- A cross frame in the nose of an unmanned aircraft. It shapes the skins and holds up the nose gear's mounting plate.
- Datum: x from the centre line, z from the floor. Front face at y 246; room for 3 along y.
- Outer skins on the centre line: about z 297 and z 221; 0.7 and 0.6 thick.
- Side strips take its ends in notches at x ±74.
- Lengthwise webs, 3 thick, cross at x ±47. They are slotted from above down to about z 247.
- The gear plate passes through: 36 wide, 9 thick, mid-height z 266.5. It presses up with about 180 N in a hard landing.
- The retract's gearbox, 18 wide, z 244.5 to 261.5, passes below the plate. It is fitted from behind, 6 lower, then lifted.
- An air line passes at x −56, z 244.
- Two a year.

The webs, the gear plate and the gearbox cross this frame squarely, and the skins slant little enough for adhesive to fill the difference, so a flat profile does the whole job. It is laser-cut from 3 mm plywood, which bonds well to the neighbouring wood.

The outline follows both skins 0.15 mm inside them at the front face, for adhesive. The skins widen aft, so at the rear face the gap grows to about 0.7 mm near the sides. Slots 3.2 mm wide rise from the lower edge and meet the webs' own slots half way, so the parts lock square without a jig.

The gear plate has a close mortise, 36.15 by 9.15 mm. Its 180 N bears on 36 × 3 = 108 mm², which is 1.7 MPa, and about 18 mm of wood remains above its corners. The gearbox opening joins the mortise from below. It is 22 mm wide and reaches down to z 237.5, because the gearbox comes through 6 mm low, at z 238.5. About 16 mm of frame remains beneath. A 7 mm hole takes the air line.

The model, in build123d:

```python
"""Frame 2. Its front face is at y = 0 here, not at 246; x and z are from the centre line and the floor."""

import math
from bisect import bisect
from build123d import *

UPPER, LOWER = 1, -1
SKIN = {UPPER: 0.7, LOWER: 0.6}
PLY, THIN_PLY, THICK_PLY = 3, 2, 9
GLUE = 0.1
CHINE_Z, CHINE_T = 240, 3.5
SWEEP, APEX_HALF = 74.25, 12
SPAR_Y = 1492
ROWS = {
    UPPER: [(0, 245, 22, 2, 1), (70, 259, 50, 2, 2), (135, 272, 72, 2, 3), (250, 288, 108, 2, 3), (400, 297, 140, 2.2, 3), (700, 298, 156, 2.8, 3),
            (1050, 299, 152, 3.4, 3), (1200, 292, 136, 3, 3), (1350, 282, 132, 2.8, 3), (1492, 265, 126, 2.5, 3), (1540, 256, 124, 2.5, 3)],
    LOWER: [(0, 238, 30, 2, 0.3), (70, 236, 60, 2, 1), (135, 232, 85, 2, 2), (290, 216, 130, 2, 2), (530, 188, 190, 2, 2), (800, 159, 240, 2.2, 2),
            (1090, 128, 248, 2.8, 2), (1140, 129, 248, 2.8, 3), (1250, 171, 240, 2.8, 5), (1360, 200, 222, 2.8, 7), (1492, 222, 126, 2.5, 7), (1540, 229, 95, 2.4, 7)],
}
CANOPY = [(0, 0), (125, 0), (165, 9), (195, 13), (250, 9), (380, 1.5), (450, 0), (1540, 0)]  # y, height over the ridge
CANOPY_HALF = 30
EDGE_RUN = 14  # over which the wing swells from its sharp edge
LAND, LAND_RUN = 7, 8  # flat rim by which each shell is bonded on the chine strip, and the run of its blend
FRAME_YS = [191, 246, 556, 720, 843, 1145, 1310, SPAR_Y - PLY]
WEB_X = 47
FIN_X = 121
RIM, WINDOW_R, TAB = 5, 4, 8
STRIP, NOTCH = 10, 3
NOSE_PLATE = [(20, 147), (36, FRAME_YS[0] + PLY + GLUE), (46, FRAME_YS[1] + PLY + GLUE)]  # width, from this y aft
AIR_HOLES = [(-30, 248), (-56, 244)]
FIN_TOP = 371
NOSE_LEG_Y = 296
NOSE_PIVOT_Z = 247
RETRACT_HALF = 11
RETRACT_TOP = 15


def faired(rows, y):
    """The row at y, on cubics that pass through the given rows without overshoot."""
    k = min(max(bisect([r[0] for r in rows], y) - 1, 0), len(rows) - 2)
    step = rows[k + 1][0] - rows[k][0]
    t, values = (y - rows[k][0]) / step, []
    for c in range(1, len(rows[0])):
        rates = [(b[c] - a[c]) / (b[0] - a[0]) for a, b in zip(rows, rows[1:])]
        slopes = [rates[0], *(2 * p * q / (p + q) if p * q > 0 else 0 for p, q in zip(rates, rates[1:])), rates[-1]]
        start = (1 + 2 * t) * rows[k][c] + t * step * slopes[k]
        end = (3 - 2 * t) * rows[k + 1][c] + (t - 1) * step * slopes[k + 1]
        values.append((1 - t) ** 2 * start + t * t * end)
    return values


def half_span(y):
    return APEX_HALF + y / math.tan(math.radians(SWEEP))


def swell(x, half, fullness):
    return (1 - min(abs(x) / half, 1) ** fullness) ** 2


def rise(x, edge, run):
    """From 0 at the edge to 1, over about this run."""
    return math.expm1((x * x - edge * edge) / (2 * edge * run)) / math.expm1(-edge / (2 * run))


def contour(side, x, y):
    """Height of the outer surface: the flat rim, the thin wing, the swell of ridge or belly on it, and the canopy."""
    centre, half, fullness, wing = faired(ROWS[side], y)
    base, edge = CHINE_Z + side * CHINE_T / 2, half_span(y) - LAND
    x, rim = min(abs(x), edge), swell(edge, half, fullness)
    high = wing * rise(x, edge, EDGE_RUN) + (abs(centre - base) - wing) * (swell(x, half, fullness) - rim) / (1 - rim)
    if side == UPPER:
        high += faired(CANOPY, y)[0] * swell(x, CANOPY_HALF, 3)
    return base + side * high * rise(x, edge, LAND_RUN)


def skin_slope(side, x, y):
    return contour(side, x + 0.5, y) - contour(side, x - 0.5, y)


def skin_z(side, x, y, depth=0):
    return contour(side, x, y) - side * depth * math.hypot(1, skin_slope(side, x, y))


def about(middle, width):
    return middle - width / 2, middle + width / 2


def outline(corners, radius=0):
    area = sum(a[0] * b[1] - b[0] * a[1] for a, b in zip(corners, [*corners[1:], corners[0]]))
    with BuildSketch() as sketch:
        Polygon(*(corners if area > 0 else corners[::-1]), align=None)
        if radius:
            fillet(sketch.vertices(), radius)
    return sketch.sketch


def field(us, vs, radius=0):
    return outline([(us[0], vs[0]), (us[1], vs[0]), (us[1], vs[1]), (us[0], vs[1])], radius)


def point(place, x=0, y=0, z=0):
    return (place * Pos(x, y, z)).position


def way(place, x=0, y=0, z=0):
    return point(place, x, y, z) - place.position


NOSE_UNIT = Pos(0, NOSE_LEG_Y, NOSE_PIVOT_Z)


def fair_edges(z, u0, u1, step):
    """Lines and arcs along a curve; they are shorter where it bends fast."""
    count, edges = max(math.ceil((u1 - u0) / step), 1), []
    for k in range(count):
        a, p, m, q, b = (Vector(u, z(u)) for u in (u0 + (u1 - u0) * (k + t / 4) / count for t in range(5)))
        edge = Edge.make_line(a, b) if ((a + b) / 2 - m).length < 0.03 else Edge.make_three_point_arc(a, m, b)
        wavy = max(edge.distance_to(p), edge.distance_to(q)) > step / 300 and b.X - a.X > step / 3
        edges += [*fair_edges(z, a.X, m.X, step), *fair_edges(z, m.X, b.X, step)] if wavy else [edge]
    return edges


def panel(top, bottom, u0, u1, radius=0, step=20):
    """The face between two curves, as a chain of arcs."""
    ends = [Edge.make_line((u, bottom(u)), (u, top(u))) for u in (u0, u1)]
    with BuildSketch() as sketch:
        add(Face(Wire([*fair_edges(bottom, u0, u1, step), ends[1], *fair_edges(top, u0, u1, step)[::-1], ends[0]])))
        if radius:
            fillet([v for v in sketch.vertices() if min(abs(v.X - u0), abs(v.X - u1)) < 0.01], radius)
    return sketch.sketch


def window(edges, u0, u1, low=0, high=FIN_TOP):
    top, bottom = edges
    return panel(lambda u: min(top(u) - RIM, high), lambda u: max(bottom(u) + RIM, low), u0, u1, WINDOW_R, 75)


def bond_z(side, x, y):
    """Where frames and webs end, a glue line inside the shell."""
    return skin_z(side, x, y, SKIN[side] + 1.5 * GLUE)


def frame_edges(y):
    return (lambda x: min(bond_z(UPPER, x, at) for at in (y, y + PLY)),
            lambda x: max(bond_z(LOWER, x, at) for at in (y, y + PLY)))


def lap_z(x, y):
    """Half way up the body, where a frame and a web are halved or tabbed into each other."""
    return round((skin_z(UPPER, x, y) + skin_z(LOWER, x, y)) / 2)


def frame_tip(y):
    return round(half_span(y) - STRIP + NOTCH)


def gear_cutout(y, plate, lean, x, width, motor=None):
    """The mortise for a gear plate's tenon, and under it the way for the retract's motor."""
    passing = [(point(plate, x), width + 1.5 * GLUE, THICK_PLY + 1.5 * GLUE)]
    if motor:
        at, along = point(motor, z=RETRACT_TOP - 12), way(motor, y=1)
        passing.append((at + along * ((y + PLY / 2 - at.Y) / along.Y), 2 * RETRACT_HALF, 25))
    with BuildSketch() as sketch:
        for at, w, h in passing:
            with Locations((at.X, at.Z)):
                Rectangle(w, h, rotation=lean)
    return sketch.sketch


def web_t(x):
    return THIN_PLY if x > FIN_X else PLY


def frame(y, laps=(WEB_X,), tabs=(), windows=(), cutouts=(), holes=(), left_only=()):
    edges = frame_edges(y)
    with BuildSketch() as openings:
        for x in laps:
            add(field(about(x, web_t(x) + 2 * GLUE), (0, lap_z(x, y))))
        for x in tabs:
            add(field(about(x, web_t(x) + 2 * GLUE), about(lap_z(x, y), tab_height(x, y) + 2 * GLUE)))
        for limits in windows:
            add(window(edges, *limits))
        for cutout in cutouts:
            add(cutout)
        mirror([f for f in openings.faces() if f.center().X > 1], about=Plane.YZ)
        for cutout in left_only:
            add(cutout)
    with BuildPart() as part:
        with BuildSketch(Plane.XZ):
            add(panel(*edges, -frame_tip(y), frame_tip(y), step=min(frame_tip(y) / 6, 18)))
            add(openings.sketch, mode=Mode.SUBTRACT)
            for x, z, d in holes:
                with Locations((x, z)):
                    Circle(d / 2, mode=Mode.SUBTRACT)
        extrude(amount=PLY, dir=(0, 1, 0))
    return part.part


def tab_height(x, y):
    return min(TAB, round((skin_z(UPPER, x, y) - skin_z(LOWER, x, y)) / 3))


NOSE_PLATE_AT = Pos(0, 0, NOSE_PIVOT_Z + RETRACT_TOP + THICK_PLY / 2)

y = FRAME_YS[1]

result = frame(y, cutouts=[gear_cutout(y, NOSE_PLATE_AT, 0, 0, NOSE_PLATE[1][0], NOSE_UNIT)], holes=[(*AIR_HOLES[1], 7)])
```
